- Job: lies loose on bagged meat in a round pot and presses it into a ham, rising and sinking as the meat swells and shrinks.
- The pot's bore is 100 mm and its axis is the datum. The plate must slide freely over 140 mm of height, without letting meat past in lumps.
- A loose coil spring, 93.5 mm outside and of 3 mm wire, stands on it and pushes with 6 to 58 N. It must not wander off, and its foot may be at most 6 mm above the plate's lowest point.
- A thermometer stem, 3.8 mm thick with a 0.4 mm point, comes down from above after the pot is shut, up to 2.7 mm off the axis. It has to get through unaided.
- Hot juice at up to 90 °C, salt, dishwasher. The plate must not cut the bag.
- 50,000 a year.

Both the spring and the stem have to find their places on a plate that floats, so the shape does the locating. It is 304 stainless, 0.8 mm thick: blanked, drawn, trimmed, pierced, tumbled and passivated.

At 97.5 mm across it has 1.25 mm of room all round. The rim turns up and is 95.9 mm inside, which holds the 93.5 mm spring loosely. It rises 4.2 mm above the spring's seat, more than the wire's thickness. The edge toward the bag is rounded to 2.4 mm.

The middle is pressed 4 mm down, with sloped sides. That stiffens the sheet and lets juice on top run to the centre hole. The spring's foot is then 4.8 mm above the lowest point.

The hole is 9 mm. With the plate 1.25 mm off one way and the stem 2.7 mm off the other, the middle of the point lands 3.95 mm from the hole's centre and its far side 4.15 mm. The hole's edge is at 4.5 mm, which leaves the point 0.35 mm, so it gets through unaided. An 8 mm hole would catch it by 0.15 mm. The full stem reaches out to 5.85 mm, so behind the point its taper pushes stem and plate 1.35 mm closer to line, and the plate alone has 2.5 mm to give.

The part in CadQuery (millimetres):

```python
"""Pressure plate."""

import math

import cadquery as cq

PLATE_D, PLATE_T, PLATE_H, PLATE_EDGE_R = 97.5, 0.8, 9, 2.4  # its rim seats the spring
CROWN_H, CROWN_D, CROWN_FLAT_D, CROWN_R = 4, 80, 40, 10  # stiffens the plate and drains it
PLATE_HOLE_D = 9  # the thermometer's point finds it wherever the plate lies in the bore


def dish(inset):
    """Solid dish up to the rim, its floor and wall set in by a given distance."""
    slope = math.atan2(CROWN_H, (CROWN_D - CROWN_FLAT_D) / 2)
    tangent = CROWN_R * math.tan(slope / 2)  # from a corner of the crown to the ends of its arc
    run, rise = tangent * math.cos(slope), tangent * math.sin(slope)
    dx, dy = -inset * math.sin(slope), inset * math.cos(slope)
    return (
        cq.Workplane("XZ")
        .moveTo(0, inset)
        .lineTo(CROWN_FLAT_D / 2 - tangent, inset)
        .tangentArcPoint((CROWN_FLAT_D / 2 + run + dx, rise + dy), relative=False)
        .lineTo(CROWN_D / 2 - run + dx, CROWN_H - rise + dy)
        .tangentArcPoint((CROWN_D / 2 + tangent, CROWN_H + inset), relative=False)
        .lineTo(PLATE_D / 2 - PLATE_EDGE_R, CROWN_H + inset)
        .tangentArcPoint((PLATE_D / 2 - inset, CROWN_H + PLATE_EDGE_R), relative=False)
        .lineTo(PLATE_D / 2 - inset, PLATE_H)
        .lineTo(0, PLATE_H)
        .close()
        .revolve(360, (0, 0, 0), (0, 1, 0))
    )


plate = (
    dish(0)
    .cut(dish(PLATE_T))
    .cut(cq.Workplane("XY").circle(PLATE_HOLE_D / 2).extrude(PLATE_H))
)

result = plate
```
